- Insulates the wires in one slot of a motor's stator from the earthed steel around them. The winding runs at 220 V.
- The slot is 105 mm long. Measured from the motor's axis it reaches from 16.7 to 26 mm. Its walls spread at 20 degrees, from 3.9 mm apart to 5.9 mm, and end in a round floor of 3 mm radius. Its area is 45 mm².
- A mouth 1.8 mm wide on the inner side lets in 80 strands of 0.56 mm, 20 mm² of copper.
- A separate wedge, drawn in with the wires, closes the mouth. It lies inside the insulation, out to 19.7 mm from the axis.
- The wires run straight for 2 mm beyond each end of the steel, then bend into the end turns.
- The steel can reach 120 °C. The finished winding is varnished.
- 18 per motor, 54,000 a year.

The insulation has to survive wires being dragged over it and then years of heat, and every tenth of a millimetre costs copper space. Aramid paper stays tough at 120 °C and soaks up varnish, which bonds it to steel and wires.

It is a trough of one thickness, die-cut as a strip about 22 mm wide and folded to the slot. At 0.2 mm it takes about 4 of the slot's 45 mm². Paper of 0.4 mm would take twice that.

The side towards the mouth stays open for the wires. The two edges end 0.1 mm short of the tooth tips, so the walls are covered almost to the corner and the wedge has paper to lap.

The trough is 109 mm long, 2 mm more than the steel at each end. There the wires leave the slot past the core's sharp edge, and without these cuffs the bare edge would lie against the enamel.

The part in FreeCAD (millimetres):

```python
"""Slot liner."""

from math import cos, radians, sin, tan

import FreeCAD as App
import Part
from FreeCAD import Vector

STACK = 105
SLOTS = 18
TOOTH_W = 2
SLOT_FROM = 16.7
SLOT_TO = 26
LINER_T = 0.2
CUFF = 2
SLOT_LEAN = 180 / SLOTS
SLOT_CENTRE = (SLOT_TO + TOOTH_W / 2) / (1 + sin(radians(SLOT_LEAN)))  # of the slot's round floor


def polar(r, angle):
    return r * cos(radians(angle)), r * sin(radians(angle))


def slot_section(start, inset=0):
    """One stator slot between parallel teeth, along +x from start to its round floor."""
    lean = radians(SLOT_LEAN)
    x, y = polar(SLOT_TO - SLOT_CENTRE - inset, 90 + SLOT_LEAN)
    mouth = start * tan(lean) - (TOOTH_W / 2 + inset) / cos(lean)
    low = Vector(SLOT_CENTRE + x, -y, 0)
    high = Vector(SLOT_CENTRE + x, y, 0)
    floor = Part.Arc(low, Vector(SLOT_TO - inset, 0, 0), high).toShape()
    sides = Part.makePolygon([high, Vector(start, mouth, 0), Vector(start, -mouth, 0), low])
    return Part.Face(Part.Wire([floor] + sides.Edges))


height = Vector(0, 0, STACK + 2 * CUFF)
outer = slot_section(SLOT_FROM + 0.1).extrude(height)
inner = slot_section(SLOT_FROM, LINER_T).extrude(height)
liner = outer.cut(inner).translated(Vector(0, 0, -CUFF))

result = liner
Part.show(result)
```
